In a strain wave gear the cam floats on the motor's hub and is held at the front by a retaining ring. This piece goes between the two and takes the thrust. The datum is the floor of a recess in the cam's front.

- Recess: 25.5 mm across, 1 mm deep, with an 18.4 mm bore through its floor.
- Hub: 18 mm diameter. The cam shifts up to 0.2 mm sideways on it.
- Retaining ring: its rear face stands at most 1.05 mm above the floor. It reaches only to radius 9.9 mm beside its ears.
- The stack must keep 0.2 to 0.3 mm of end play.
- Thrust 100 N at worst, with small sideways sliding, in grease.
- Cam and ring are steel.
- 3,000 a year.

Steel would otherwise rub on steel, over the narrow band where the retaining ring overlaps the floor. A flat brass washer separates them and spreads the load. On the floor, between diameters 18.4 and 24.5, it has 205 mm² of contact, so 100 N is only 0.5 MPa.

The thickness follows from the stack: 1.05 less 0.25 of end play gives 0.8 mm. The bore of 18.2 mm slips over the hub with 0.1 mm all round. The outside of 24.5 mm leaves 0.5 mm to the recess wall, more than the 0.3 mm that cam and washer can shift together.

With no form beyond two circles, it is pierced and blanked from C260 strip in one stroke. Tumbling takes off the burr, which would otherwise scrape the cam.

The part in OpenSCAD (millimetres):

```openscad
// Thrust washer. z = 0 is its front face, toward the retaining ring; the recess floor lies at z = -0.8.

$fn = 96;

WASHER_D = 24.5;
WASHER_BORE = 18.2;
WASHER_T = 0.8;

module washer() {
    translate([0, 0, -WASHER_T])
        linear_extrude(WASHER_T)
            difference() {
                circle(d = WASHER_D);
                circle(d = WASHER_BORE);
            }
}

washer();
```
